The piece between a toy robot's torso and its head turns 25 degrees each way in the torso's collar, and the head's leads pass through it. Take the neck's axis and the collar's top face as the datum. The collar is 2 mm thick, about 46 mm across on top, with a 20.2 mm bore. A drive gear is fixed under it, 3 mm below the datum, and the head's floor lies 9 mm above; both have screw holes 6.2 mm either side of the axis. Two of the head's own screws, 13.5 either side, must be reached with a driver from below before the neck goes into the collar; they lean back 22 degrees from the neck's axis, so the driver crosses the neck's top 2.9 to 3.7 behind that axis. Leads: two of 1.5 mm and two of 0.9. A child leaning on the head tilts the neck with 1.1 N m. 100,000 a year.

The collar's bore is only 2 mm long; if it alone took the tilt, 1.1 N m would mean some 550 N on its edges. So the neck spreads into a cone whose rim, 44 x 41 mm, stands over the collar's face. The rim lies 16 mm or more from the axis, which brings the force down to about 70 N.

Inside the cone a journal, 20 mm across, turns in the bore with about 0.1 mm all round. It is moulded in ABS in one piece with the cone, whose wall is 2.1 mm, or 1.7 where its back slopes most; at this slow, short swing greased ABS will do as a bearing. Beside the screws, though, a solid journal would be up to 4.5 mm thick, over twice that wall: it would sink there and cool slowly. So four blind holes from below core it, 2 mm wide and 10 deep, 7 mm either side of the axis and 3.1 before and behind; they leave about 3 mm at most.

The lead passage is 16 mm long and narrows to 7.6 mm between the screws, which leaves about 1.5 mm of plastic between it and each pilot hole. The four blind holes leave about 1.3 mm, as much as a boss 4.4 mm across, twice the screw's diameter, would give. The pilot holes run right through, so one core line serves the gear's screws below and the head's above. Two slots in the top, 6.8 x 5 mm, let the driver through.

The model, in FreeCAD:

```python
"""Neck. The cone under the head, with the hollow journal that turns in the collar and passes the head's leads.
z runs up the neck's axis from 2.5 mm below the collar's top face; the head looks toward -y."""

import math
import FreeCAD as App
import Part
from FreeCAD import Vector

WALL = 2  # of shells
FINE_DRAFT = math.tan(math.radians(0.7))  # on ribs, bosses and bores
CORE_DRAFT = math.tan(math.radians(0.55))  # on core pins
S = "smooth"  # marks a point of an outline that the curve runs through without a corner
SMALL = dict(d=2.2, long=6.5, head=4.2, pilot=1.7, clear=2.4, boss=4.4)
COLLAR_TOP = 2.5
NECK_TOP = 11.5
NECK_END = -0.5
NECK_JOURNAL = 20
NECK_SCREWS = 6.2
CORE_D, CORE_DEEP, CORE_AT = 2, 10, (7, 3.1)  # blind holes that keep the journal from sinking beside the screws
HEAD_SCREWS = [(20, -105.5, 170), (13.5, -36.6, 160)]  # front and rear pair, in the whole toy's frame; only the rear pair's x is used here
Z = Vector(0, 0, 1)


def contour(points, z):
    """A closed outline at height z: straight from corner to corner, curved through the points marked S."""
    edges, run = [], []
    for point in [*points, points[0]]:
        run.append(Vector(point[0], point[1], z))
        if len(point) == 2 and len(run) > 1:
            if len(run) > 2:
                curve = Part.BSplineCurve()
                curve.interpolate(run)
                edges.append(curve.toShape())
            else:
                edges.append(Part.LineSegment(*run).toShape())
            run = run[-1:]
    return Part.Wire(edges)


def inset(points, by):
    """The same outline, further in."""
    pairs = list(zip(points, [*points[1:], points[0]]))
    hand = math.copysign(1, sum(a[0] * b[1] - a[1] * b[0] for a, b in pairs))
    normals = [Vector(a[1] - b[1], b[0] - a[0], 0).normalize() * hand for a, b in pairs]
    moves = [(m + n) * (by / max(1 + m.dot(n), 0.3)) for m, n in zip([normals[-1], *normals], normals)]
    return [(p[0] + v.x, p[1] + v.y, *p[2:]) for p, v in zip(points, moves)]


def prism(points, start, end, draft):
    """An outline extruded from start to end; with draft it narrows on the way."""
    return Part.makeLoft([contour(points, start), contour(inset(points, draft * abs(end - start)), end)], True, True)


def turned(points, at=(0, 0, 0), way=Z):
    """An outline (radius, height) revolved about an axis."""
    outline = Part.makePolygon([Vector(x, 0, z) for x, z in [*points, points[0]]])
    solid = Part.Face(outline).revolve(Vector(0, 0, 0), Z, 360)
    solid.Placement = App.Placement(Vector(*at), App.Rotation(Z, way))
    return solid


def pilot_hole(at, way, length, screw):
    d = screw["pilot"]
    return turned([(0, -0.2), (d / 2 + 0.3, -0.2), (d / 2 + 0.3, 0), (d / 2 + 0.04, 0.4), (d / 2 + 0.04 - CORE_DRAFT * length, length), (0, length)], at, way)


def lead_slot():
    return [(-3.8, -1.5), (-5.6, -5.6), (0, -8, S), (5.6, -5.6), (3.8, -1.5), (3.8, 1.5), (5.6, 5.6), (0, 8, S), (-5.6, 5.6), (-3.8, 1.5)]


def driver_slot(x, y, length, width):
    """A slot along y, cut down through the neck's top."""
    r, h = width / 2, (length - width) / 2
    a, b = Vector(x + r, y - h, NECK_TOP), Vector(x + r, y + h, NECK_TOP)
    c, d = Vector(x - r, y + h, NECK_TOP), Vector(x - r, y - h, NECK_TOP)
    outline = Part.Wire([
        Part.LineSegment(a, b).toShape(),
        Part.Arc(b, Vector(x, y + h + r, NECK_TOP), c).toShape(),
        Part.LineSegment(c, d).toShape(),
        Part.Arc(d, Vector(x, y - h - r, NECK_TOP), a).toShape(),
    ])
    return Part.Face(outline).extrude(Vector(0, 0, -WALL - 0.1))


low, r = COLLAR_TOP + 0.1, NECK_JOURNAL / 2


def cone(wall):
    sections = [
        Part.Wire([Part.Ellipse(Vector(0, y, z), a - wall, b - wall).toShape()])
        for a, b, y, z in ((22, 20.5, 4.2, low), (19, 16.5, 2, NECK_TOP))
    ]
    return Part.makeLoft(sections, True, True)


neck = cone(0)
neck = neck.cut(cone(WALL + 0.1).common(Part.makeBox(60, 60, NECK_TOP - WALL, Vector(-30, -30, 0))))
neck = neck.fuse(turned([(0, NECK_END), (r - 0.4, NECK_END), (r - 0.03, NECK_END + 0.4), (r + 0.08, NECK_TOP - 1), (0, NECK_TOP - 1)])).removeSplitter()
neck = neck.cut(prism(lead_slot(), NECK_END, NECK_TOP, -FINE_DRAFT))
for way in (1, -1):
    for z, up in ((NECK_END, 1), (NECK_TOP, -1)):
        neck = neck.cut(pilot_hole((way * NECK_SCREWS, 0, z), Z * up, (NECK_TOP - NECK_END) / 2 + 0.01, SMALL))
    for k in (1, -1):
        neck = neck.cut(turned([(0, -0.1), (CORE_D / 2, -0.1), (CORE_D / 2 - CORE_DRAFT * CORE_DEEP, CORE_DEEP), (0, CORE_DEEP)], (way * CORE_AT[0], k * CORE_AT[1], NECK_END)))
    # the driver reaches the head's rear screws through these
    neck = neck.cut(driver_slot(way * HEAD_SCREWS[1][0], 3.2, 6.8, 5))

result = neck
Part.show(result)
```
